A plug-in terminal joins an electrode wire to a mains-fed supply, at up to 0.4 A peak, and also latches the two units together. Measured from the end face of the plastic boss that holds it, the bore is 2.98 mm for 10.5 mm, then 2.1 mm until it opens into a chamber 15.6 mm back, where a 0.25 mm platinum wire is soldered on at 19.5 mm. In front, a spring fork closes 4.1 mm from the face: each of its two leaves presses with 2.5 N at a gap of 3.1 mm, and with 4.7 N more for each millimetre that it moves outward. One pin may take 12.5 N at most to push in or pull out; 6,000 are needed a year.

The pin has to conduct, solder well and latch, and it is round throughout, so it is turned from C360 brass and nickel plated. A 3.1 mm neck from 1 to 4.5 mm receives the leaves. The 4 mm head ahead of it spreads each leaf by 0.45 mm, to 2.5 + 0.45 x 4.7 = 4.6 N.

Both flanks of the head slope at 30 degrees. With friction of 0.2, two leaves need 2 x 4.6 x 0.777 / 0.885 = 8 N, inside the limit in both directions. The tip narrows to 2 mm to find the fork.

A 6 mm collar, 1 mm thick, seats on the boss and takes the push. The 3 mm shank is knurled and pressed in warm over 9 mm, led in by a 1 mm taper. Behind it a 2 mm tail reaches 21 mm back, which leaves 5.4 mm in the chamber to wrap and solder the wire round.

The part in build123d (millimetres):

```python
"""Contact pin."""

import math
from build123d import *

PIN_D, COLLAR_D, COLLAR_H, NECK_D, NECK_END, TIP_D, TIP = 4, 6, 1, 3.1, 4.5, 2, 8
SHANK_D = 3
SHANK_L = 10
TAIL_D = 2
TAIL = 21
RAMP = 30


def pin_profile():
    """Radius and length of the pin's two ends, each from its tip to the collar."""
    lead_in, lead_out = ((PIN_D - d) / 2 / math.tan(math.radians(RAMP)) for d in (TIP_D, NECK_D))
    head = [(TIP_D / 2, TIP), (PIN_D / 2, TIP - lead_in), (PIN_D / 2, NECK_END + lead_out), (NECK_D / 2, NECK_END), (NECK_D / 2, COLLAR_H), (COLLAR_D / 2, COLLAR_H)]
    tail = [(TAIL_D / 2 - 0.3, -TAIL), (TAIL_D / 2, 0.3 - TAIL), (TAIL_D / 2, -SHANK_L), (SHANK_D / 2, 1 - SHANK_L), (SHANK_D / 2, 0), (COLLAR_D / 2, 0)]
    return head, tail


head, tail = pin_profile()
with BuildPart() as pin:
    with BuildSketch(Plane.XZ):
        Polygon((0, TIP), (0, -TAIL), *tail, *head[::-1], align=None)
    revolve(axis=Axis.Z)

result = pin.part
```
